Each of the four wheels that carry a mine robot on its beam's lower flange turns on a fixed stub axle, held at its outer end only; 240 axles are made a year. Measured outward from the middle of the rail, two 6204 bearings (20 mm bore) fill 13 to 27 mm and 31 to 45 mm, with spacer rings between them, and a 24 mm washer must clamp their inner rings from the rail's side. The bogie's cheek has its inner face at 104 mm and is 15 mm thick, with a reamed 14 mm hole on the axis and three 6.6 mm holes on a 32 mm circle, one of them at the top. The wheel pushes up at 29 mm with 1.4 kN, and with 3 kN in a buffer stop; the air is wet and dusty.

The load hangs 75 mm inside the cheek, so bending decides the shape. A neck of 24 mm runs from the bearings to a 44 mm collar at 88 mm. There 3000 × 59/1357 = 130 MPa, under the 210 or so at which 304 yields. Stainless bar is turned and passivated.

The inner rings stand still under a steady load, so they slide on at 19.99 mm. The tip ends at 13.5 mm, half a millimetre inside the bearing, so the washer clamps the rings against the shoulder at 45 mm and not the axle. An M8 thread in the tip takes its screw. A 6204 asks for a shoulder of at least 25.6 mm, and at the neck's 24 mm the ring's rounded edge would leave a land of 1 mm at most. So the neck has a rim of 26 mm, 3 mm long, beside the bearing, which makes the land up to 2 mm. The 24 mm washer is too low in the same way: its designer is asked for a turned one of 26 mm, 2 mm thick with an 8.4 mm hole, which the tip takes as it is.

A spigot of 13.96 mm centres the axle in the cheek. The collar is 16 mm thick, with three M6 threads. In a buffer stop the two lower screws pull with about 3.8 kN each, which M6 bears.

The model, in FreeCAD:

```python
"""Support axle."""

import math

import FreeCAD as App
import Part
from FreeCAD import Vector


def polar(r, angle):
    return r * math.cos(math.radians(angle)), r * math.sin(math.radians(angle))


def ring(d, count, start=0):
    """Points evenly spaced on a pitch circle."""
    return [polar(d / 2, start + k * 360 / count) for k in range(count)]


PITCH = {3: 0.5, 4: 0.7, 5: 0.8, 6: 1, 8: 1.25, 10: 1.5, 12: 1.75, 16: 2, 20: 1.5, 25: 1.5}
BEARINGS = {6004: (20, 27, 42, 12), 6202: (15, 21.4, 35, 11), 6204: (20, 28.6, 47, 14),  # bore, inner ring, outside, width
            6804: (20, 23.8, 32, 7), 6904: (20, 25.6, 37, 9), 32007: (35, 49, 62, 18)}
JOURNAL = {number: size[0] + (-0.01 if number == 6204 else 0.01) for number, size in BEARINGS.items()}  # g6, k6
CHEEK_Y = 104
CHEEK_T = 15
WHEEL_Y = (13, 45)
AXLE_SPIGOT, AXLE_SCREWS = 14, ring(32, 3, 90)


def half_section(*corners):
    """The section of a round piece: corners (diameter, z), or (diameter, z, chamfer)."""
    tips = [Vector(c[0] / 2, 0, c[1]) for c in corners]
    points = []
    for i, corner in enumerate(corners):
        if len(corner) == 3:
            for neighbour in (tips[i - 1], tips[(i + 1) % len(tips)]):
                side = neighbour - tips[i]
                points.append(tips[i] + side * (corner[2] / side.Length))
        else:
            points.append(tips[i])
    return Part.Face(Part.makePolygon(points + points[:1]))


def holes(places, d, depth, direction):
    return [Part.makeCylinder(d / 2, depth, place, direction) for place in places]


def blind_threads(places, d, depth, direction):
    """Tapped to depth, and drilled three pitches deeper."""
    return (holes(places, d, depth, direction)
            + holes(places, round(d - PITCH[d], 1), depth + 3 * PITCH[d], direction))


def make_support_axle():
    """Along z from the middle of the rail outward"""
    tip, shoulder, collar = WHEEL_Y[0] + 0.5, WHEEL_Y[1], CHEEK_Y - 16
    end = CHEEK_Y + CHEEK_T - 1
    rim = shoulder + 3  # 26 across, as a 6204's inner ring asks for a shoulder of 25.6
    section = half_section((0, tip), (JOURNAL[6204], tip, 0.8), (JOURNAL[6204], shoulder), (26, shoulder), (26, rim), (24, rim), (24, collar), (44, collar, 1), (44, CHEEK_Y, 0.5),
                           (AXLE_SPIGOT - 0.04, CHEEK_Y), (AXLE_SPIGOT - 0.04, end, 0.8), (0, end))
    part = section.revolve(Vector(0, 0, 0), Vector(0, 0, 1), 360)
    cuts = blind_threads([Vector(0, 0, tip)], 8, 17, Vector(0, 0, 1))
    cuts += holes([Vector(x, y, CHEEK_Y) for x, y in AXLE_SCREWS], 6, CHEEK_Y - collar, Vector(0, 0, -1))
    for tool in cuts:
        part = part.cut(tool)
    return part


result = make_support_axle()
Part.show(result)
```
